- Carries cameras and lamps on the tilting head of an underwater vehicle.
- Datum: centre of the mounting face behind it; x forward, y sideways. All fixings lie on one line.
- Mounting face: 160 x 32 mm, with M8 threads at y = ±70, and 9 mm holes that take the heads of the main camera's screws.
- Main camera in front at y = -40, fixed from behind by two M4 screws 18 mm apart. A small camera seat in front at y = 4 takes one M4 screw.
- Camera canisters behind, at y = ±128. Each has two M5 threads 16 mm apart, on a line turned 9°, the outer thread higher.
- Lamps: seats facing forward at x = 103, y = ±242, one M6 screw each from behind.
- Someone will grab a lamp: 100 N forward.
- Cables are tied along it. Sea water.
- Two a year.

The lamps stand 103 mm ahead of the mounting face, so a straight bar would need two brackets. One strip with four bends reaches them directly: flat in the middle, slanted outward at 55°, then flat again under the lamps.

It is cut by laser from 6 mm 5052-H32 with most of its holes, then folded to an inner radius of 8 mm. The outer hole for each canister starts less than 8 mm from a bend, and folding would pull it out of round, so these two are drilled afterwards. That alloy takes such a bend at this thickness; 6061-T6 would crack. It is 32 mm wide, like the mounting face.

The worst place is the 9 mm hole at y = 70 when a lamp is pulled forward. There 100 × 172 / (23 × 6² / 6) = 125 MPa, against a yield of about 195.

The end flats run to y = 256, so each lamp screw has 14 mm to the end and its head clears the bend. The hole for the camera seat is threaded M4, so no nut is needed behind. It is drawn at the thread's 4 mm, but is drilled at 3.3 mm and tapped. The long edges are broken afterwards, since cables and hands lie on them.

CAD program (build123d, mm):

```python
"""Crossbar. The origin lies on the head's tilt axis, with z up; the brief's datum is at x = 66, y = 0, z = -30."""

import math
from build123d import *

BAR_X, BAR_T, BAR_BEND, BAR_W, BAR_Z, BAR_BOLT_Y = 66, 6, 8, 32, -30, 70
WING_Y = 152
WING_ANGLE = 55
WING_X = 166
WING_END = 256
LAMP_Y = 242
CAMERA_Y = -40
SHOE_Y = 4
CANISTER_Y = 128
CANISTER_SPLAY = 9
CANISTER_SCREW = 8
X, Y, Z = Vector(1, 0, 0), Vector(0, 1, 0), Vector(0, 0, 1)
UNDER = (Align.CENTER, Align.CENTER, Align.MAX)
CUT = Mode.SUBTRACT
CLEAR = {2.5: 2.9, 3: 3.4, 4: 4.5, 5: 5.5, 6: 6.6, 8: 9}


def at(point, way):
    """The place at a point whose z looks along way."""
    way = Vector(way).normalized()
    return Location(Plane(point, x_dir=X if abs(way.X) < 1e-6 else Y.cross(way) if abs(way.Y) < 1e-6 else Z.cross(way), z_dir=way))


def polar(r, angle, z=0):
    return Vector(r * math.cos(math.radians(angle)), r * math.sin(math.radians(angle)), z)


def ring(d, count, z=0, start=0, place=Location()):
    """Points evenly spaced on a bolt circle."""
    return [(place * Pos(polar(d / 2, start + k * 360 / count, z))).position for k in range(count)]


def drill(points, way, d, depth):
    """Holes into a face that looks along way."""
    with Locations(*[at(p, way) for p in points]):
        Cylinder(d / 2, depth, align=UNDER, mode=CUT)


def outline(corners):
    """A face through corners (u, v); a third number chamfers that corner, or rounds it if it is negative."""
    shape = Face(Wire.make_polygon([c[:2] for c in corners]))
    for u, v, size in (c for c in corners if len(c) > 2):
        vertex = shape.vertices().sort_by_distance((u, v, 0))[0]
        shape = shape.chamfer_2d(size, size, [vertex]) if size > 0 else shape.fillet_2d(-size, [vertex])
    return shape


def folded(points, radius, thickness):
    """The section of a bent sheet about its middle line; radius is the inner one."""
    sides = []
    for side in (1, -1):
        corners = []
        for k, p in enumerate(map(Vector, points)):
            a = (p - Vector(points[k - 1]) if k else Vector(points[1]) - p).normalized()
            b = (Vector(points[k + 1]) - p).normalized() if k < len(points) - 1 else a
            q = p + Z.cross(a + b) * (side * thickness / 2 / (1 + a.dot(b)))
            turn = a.cross(b).Z * side
            corners.append((q.X, q.Y) if abs(turn) < 1e-6 else (q.X, q.Y, -radius if turn > 0 else -radius - thickness))
        sides.append(corners)
    return outline(sides[0] + sides[1][::-1])


BAR_BOLTS = [(y, BAR_Z) for y in (-BAR_BOLT_Y, BAR_BOLT_Y)]
CAMERA_SCREWS = [(CAMERA_Y + y, BAR_Z) for y in (-9, 9)]
SHOE_SCREW = (SHOE_Y, BAR_Z)
CANISTER_SCREWS = {s: [(s * CANISTER_Y + p.X, BAR_Z + p.Y) for p in ring(2 * CANISTER_SCREW, 2, start=s * CANISTER_SPLAY)] for s in (-1, 1)}
BAR_MID = BAR_X + BAR_T / 2
WING_TIP = WING_Y + (WING_X - BAR_MID) / math.tan(math.radians(WING_ANGLE))
BAR_PATH = [(WING_X, -WING_END), (WING_X, -WING_TIP), (BAR_MID, -WING_Y), (BAR_MID, WING_Y), (WING_X, WING_TIP), (WING_X, WING_END)]

front = BAR_X + BAR_T
with BuildPart() as piece:
    extrude(Pos(0, 0, BAR_Z) * folded(BAR_PATH, BAR_BEND, BAR_T), BAR_W / 2, both=True)
    drill([(front, y, z) for y, z in BAR_BOLTS], X, CLEAR[8], BAR_T)
    drill([(front, y, z) for y, z in CAMERA_SCREWS], X, CLEAR[4], BAR_T)
    drill([(front, *SHOE_SCREW)], X, 4, BAR_T)
    drill([(front, y, z) for spots in CANISTER_SCREWS.values() for y, z in spots], X, CLEAR[5], BAR_T)
    drill([(WING_X + BAR_T / 2, y, BAR_Z) for y in (-LAMP_Y, LAMP_Y)], X, CLEAR[6], BAR_T)

result = piece.part
```
